Inside the 1.5 mm steel skin of an outdoor charger's drop-down cover, a rail must take 6 N·m from each of two friction hinges and seat the lower run of the gasket. Measured up from the cover's lower edge, sideways from its middle and inward from the skin, the hinge leaves are 43 mm long, 130 mm each side, and cover 2 to 14 mm high; the gasket covers 15 to 25 mm and is squeezed to 3.6 mm against a cabinet flange 5.6 mm in, which ends 26 mm high below an opening 524 mm wide. The steel strips under the gasket's sides begin 259 mm each side, an M4 earth stud sits 190 left and 59 high, and a 102 mm wide display board, centred 121 left, starts 47 high and 8.5 in, with standoffs at 52 high and a card reader from 60; 3,000 rails are needed yearly.

The skin cannot take the hinges alone: 6,000 / (43 × 1.5² / 6) = 372 MPa would bend it. The rail is 2 mm S235, where the same moment gives 6,000 / (43 × 2² / 6) = 209 MPa against a yield of 235, before the spot-welded skin takes its share. Two millimetres also leaves the gasket its 3.6 mm.

It is laser-cut and bent to a hat, 518 mm long, so it fits between the side strips and clears the opening by 3 mm at each end. The lower brim is flat up to 26 mm, enough for the leaf and then the gasket. The crown starts at 28 mm, 2 mm above the cabinet's flange, and is 12 mm deep inside. With the skin it closes into a beam over most of the width and spreads the torque.

The upper brim, which holds the earth stud, ends at 66 mm. It is cut away for 106 mm at the display board, where it would hit the standoffs and the card reader. That leaves the hat open from 68 to 174 mm left, and the whole left hinge sits there. Its torque reaches the closed parts through the hat's remaining 59 mm of sheet, measured round the bends: 3 × 6,000 / (59 × 2²) = 76 MPa in shear even if it all went one way, against 235 / √3 = 136 at yield.

The model, in OpenSCAD:

```openscad
// Hinge rail. With the cover's skin its hat makes a beam, closed except where the upper brim is cut away, which spreads the hinges' torque over the width. y = 0 lies on the skin.

$fn = 96;

STOUT = 2;
SEAT_HALF = 259;
// inside the hinge rail's crown, its upper wall's angle, and its upper edge
BEAM_LOW = 30;
BEAM_HIGH = 42;
BEAM_DEPTH = 12;
BEAM_SLOPE = 60;
BEAM_BRIM = 66;
FASCIA_X = -121;
DISPLAY_BOARD_SIZE = [102, 166];
DOOR_EARTH = [-190, 59];  // on the hinge rail
FLOOR = 2;

eps = 0.01;
notch = DISPLAY_BOARD_SIZE[0] / 2 + 2;
foot = BEAM_HIGH + BEAM_DEPTH / tan(BEAM_SLOPE);


module block(x0, x1, y0, y1, z0, z1) {
    translate([x0, y0, z0])
        cube([x1 - x0, y1 - y0, z1 - z0]);
}

// The space behind the sheet, with its bends rounded; it runs on past both edges of the rail.
module hollow() {
    past = 5 * STOUT;
    offset(r = STOUT) offset(delta = -STOUT)
        offset(r = -2 * STOUT) offset(delta = 2 * STOUT)
            polygon([
                [-past, BEAM_BRIM + past],
                [0, BEAM_BRIM + past],
                [0, foot],
                [BEAM_DEPTH, BEAM_HIGH],
                [BEAM_DEPTH, BEAM_LOW],
                [0, BEAM_LOW],
                [0, FLOOR - past],
                [-past, FLOOR - past]
            ]);
}

// Bent sheet, y to the right and z up.
module folded() {
    intersection() {
        difference() {
            offset(r = STOUT) hollow();
            hollow();
        }
        translate([-1, FLOOR])
            square([BEAM_DEPTH + STOUT + 2, BEAM_BRIM - FLOOR]);
    }
}

module rail() {
    difference() {
        rotate([90, 0, 90])
            translate([0, 0, -SEAT_HALF])
                linear_extrude(2 * SEAT_HALF)
                    folded();

        // the brim gives way to the card reader and the display board's standoffs
        translate([FASCIA_X, 0, foot])
            rotate([BEAM_SLOPE, 0, 0])
                block(-notch, notch, -STOUT, BEAM_LOW, -2.5 * STOUT, BEAM_LOW);

        translate([DOOR_EARTH[0], 0, DOOR_EARTH[1]])
            rotate([90, 0, 0])
                translate([0, 0, -STOUT - eps])
                    cylinder(d = 4, h = STOUT + 2 * eps);
    }
}

rail();
```
